Closes the front of an indoor robot's base above its skirt, over lidar, camera and computer. Datum: centreline, wheel axis (y rearward), floor; mm.
- Skirt below: rim at height 123, 227 half width, reaching y -265, corner radius 104, sides and end slightly bulged.
- Lidar beam at height 128, centred at y -180, sweeping 190 degrees. Two floor sensors at ±92/-246, height 135.5, look out just above it, 16 degrees down with a 45 degree field.
- A depth camera, 60 x 20, looks forward and 38 degrees up; its axis passes y -234, height 195. An acrylic window, 72 x 26 and 2 thick, is glued behind the cover's opening for it.
- Deck top at 208 with M4 threads at ±110/-170 and ±150/-112, reached from above.
- Behind: an arch whose front face leans back 12 degrees and lies at y -81 at height 200. A top plate, underside at 240, starts at y -95.
- Soup may be spilled on it.
- It comes off forward. 1,200 a year.

A curved visible skin at this volume suits injection-moulded ABS, 3 mm thick. The sides draw in from 226 mm half width at the foot to 219 at the upper crease, so the cover leaves its mould.

Lidar and floor sensors share one gap: the front of the lower rim is raised 13 mm, to height 137. As the gap is open below, the core forms it without a slide. The camera looks through a 58 x 18 mm oval in a facet square to its axis. That opening faces forward, so it does need a slide.

The top falls 7 degrees toward the front and runs under the top plate, so spills flow off forward. The raised front rim ends 6 mm behind the skirt's edge, so soup drips onto the skirt's rim, 22 mm deep; from a level rim, some could run inward to the sensors. The skirt's designer is therefore asked for a rim that falls 2 mm outward, along the front and round both corners: its outer edge goes down to height 121, and its inner edge stays at 123, 5 mm below the lidar beam. Four wells, 9 mm in bore, reach down to the deck and take M4 screws from above. They are open at the top, so each can catch up to 1.5 ml of soup over its screw, which has to be wiped out. The rear edge follows the arch's lean with a 0.5 mm gap, and nothing hooks behind it, so the cover slides off forward.

CAD program (CadQuery, mm):

```python
"""Front cover."""

import math
import cadquery as cq

WALL = 3
SEAM = 0.5  # gap between two covers
CUP_BORE, CUP_WALL, CUP_FLOOR = 9, 2, 2.5  # screw wells
DRAFT = math.tan(math.radians(1))
M4_CLEAR = 4.5
SIDE_R, END_R = 3000, 1500  # sides and ends bulge on these radii
FRONT_COVER = [(124, 226, 264, 103), (234, 219, 236, 88), (247, 190, 196, 60)]  # the upper two rows rise toward the arch
COVER_RISE = 7
COVER_BLEND = 8
LIDAR_SLOT_Z, LIDAR_SLOT_END, LIDAR_SLOT_TAPER = 137, -150, 30
RECESS_W, RECESS_R, RECESS_Y, RECESS_Z, RECESS_TILT = 104, 14, -245, 181, 38  # the facet that the camera looks through
EYE_W, EYE_H, EYE_UP = 58, 18, 18  # its oval window
FRONT_COVER_WELLS = [(s * x, y) for s in (-1, 1) for x, y in ((110, -170), (150, -112))]
DECK_Z, DECK_T = 204, 4
DECK_TOP = DECK_Z + DECK_T
LEAN, ARCH_Y, ARCH_Z = 12, -42, 200
ARCH_HALF = 38
FAR = 1200


def facing(y, z, tilt):
    """A plane that faces the front, tilted upward."""
    a = math.radians(tilt)
    return cq.Plane(origin=(0, y, z), xDir=(1, 0, 0), normal=(0, -math.cos(a), math.sin(a)))


ARCH = facing(ARCH_Y, ARCH_Z, LEAN)
FACET = facing(RECESS_Y, RECESS_Z, RECESS_TILT)


def block(plane, offset):
    """All that lies in front of a plane, from offset on."""
    return cq.Workplane(plane).workplane(offset=offset).rect(2 * FAR, 2 * FAR).extrude(FAR)


def wells(t=0):
    """The screw wells from their seats to the rim. t = 0 is the hollow, 1 the outside."""
    z0 = DECK_TOP + CUP_FLOOR * (1 - t)
    r, h = CUP_BORE / 2 + CUP_WALL * t, 260 - z0
    cone = cq.Solid.makeCone(r, r + h * DRAFT, h)
    return (
        cq.Workplane("XY", origin=(0, 0, z0))
        .pushPoints(FRONT_COVER_WELLS)
        .eachpoint(lambda loc: cone.moved(loc), True)
    )


def plan(a, b, r):
    """The base's outline from above: bulging sides and ends, joined by corner radii."""
    side, end = cq.Vector(a - SIDE_R, 0, 0), cq.Vector(0, b - END_R, 0)
    along, span = (end - side).normalized(), (end - side).Length
    reach = ((SIDE_R - r) ** 2 - (END_R - r) ** 2 + span ** 2) / (2 * span)
    centre = side + along * reach + cq.Vector(-along.y, along.x, 0) * math.sqrt((SIDE_R - r) ** 2 - reach ** 2)
    u, v = (centre - side).normalized(), (centre - end).normalized()
    quarter = [centre + u * r, centre + (u + v).normalized() * r, centre + v * r]
    ring = []
    for sx, sy, crest in ((1, 1, (0, b)), (-1, 1, (-a, 0)), (-1, -1, (0, -b)), (1, -1, (a, 0))):
        ring += [cq.Vector(sx * p.x, sy * p.y, 0) for p in quarter[::sx * sy]] + [cq.Vector(*crest, 0)]
    return cq.Wire.assembleEdges(
        [cq.Edge.makeThreePointArc(ring[k], ring[k + 1], ring[(k + 2) % 16]) for k in range(0, 16, 2)]
    )


def front_cover_body(t):
    """The front cover's skin, or what lies t inside it."""
    (z0, *foot), (z1, *crease), (z2, *top) = FRONT_COVER
    crease_at = cq.Location(cq.Vector(0, 0, z1 - 0.7 * t), cq.Vector(1, 0, 0), COVER_RISE)
    top_at = cq.Location(cq.Vector(0, 0, z2 - t), cq.Vector(1, 0, 0), COVER_RISE)
    body = cq.Solid.makeLoft(
        [
            plan(*(v - t for v in foot)).moved(cq.Location(cq.Vector(0, 0, z0 - t / WALL))),
            plan(*(v - 0.85 * t for v in crease)).moved(crease_at),
            plan(*(v - 0.2 * t for v in top)).moved(top_at),
        ],
        True,
    )
    crease_plane = cq.Plane(crease_at)
    cheeks = (
        cq.Workplane("XZ", origin=(0, -150, 0))
        .polyline([
            (RECESS_W / 2 + t, RECESS_Z - 1 - 2 * t),
            (RECESS_W / 2 + 6 + t, RECESS_Z + 60),
            (-RECESS_W / 2 - 6 - t, RECESS_Z + 60),
            (-RECESS_W / 2 - t, RECESS_Z - 1 - 2 * t),
        ])
        .close()
        .extrude(150)
        .edges("|Y").edges("<Z").fillet(RECESS_R + t)
    )
    return (
        cq.Workplane(obj=body)
        .edges()
        .filter(lambda e: abs(crease_plane.toLocalCoords(e.positionAt(0.5)).z) < 0.01)
        .fillet(COVER_BLEND - t)
        .cut(cheeks.intersect(block(FACET, -t)))
    )


def lidar_slot():
    foot = FRONT_COVER[0][0]
    return (
        cq.Workplane("YZ", origin=(-300, 0, 0))
        .polyline([
            (-320, foot - 5),
            (LIDAR_SLOT_END, foot - 5),
            (LIDAR_SLOT_END, foot),
            (LIDAR_SLOT_END - LIDAR_SLOT_TAPER, LIDAR_SLOT_Z),
            (-320, LIDAR_SLOT_Z),
        ])
        .close()
        .extrude(600)
        .edges(cq.selectors.NearestToPointSelector((0, LIDAR_SLOT_END - LIDAR_SLOT_TAPER, LIDAR_SLOT_Z)))
        .fillet(30)
    )


def eye_opening(reach):
    """The oval window's opening, drawn level toward the front."""
    def oval(y):
        grown = 2 * y * DRAFT
        slot = cq.Workplane(FACET).pushPoints([(0, EYE_UP)]).slot2D(EYE_W + grown, EYE_H + grown)
        return slot.val().moved(cq.Location(cq.Vector(0, -y, 0)))
    return cq.Workplane(obj=cq.Solid.makeLoft([oval(-2 * WALL), oval(reach)], True))


bores = (
    cq.Workplane("XY", origin=(0, 0, DECK_TOP))
    .pushPoints(FRONT_COVER_WELLS)
    .circle(M4_CLEAR / 2)
    .extrude(260 - DECK_TOP)
)

skin = front_cover_body(0)
result = (
    skin
    .cut(front_cover_body(WALL).cut(wells(1)))
    .intersect(block(ARCH, ARCH_HALF + SEAM))
    .cut(lidar_slot())
    .cut(eye_opening(WALL))
    .cut(wells())
    .cut(bores)
)
```
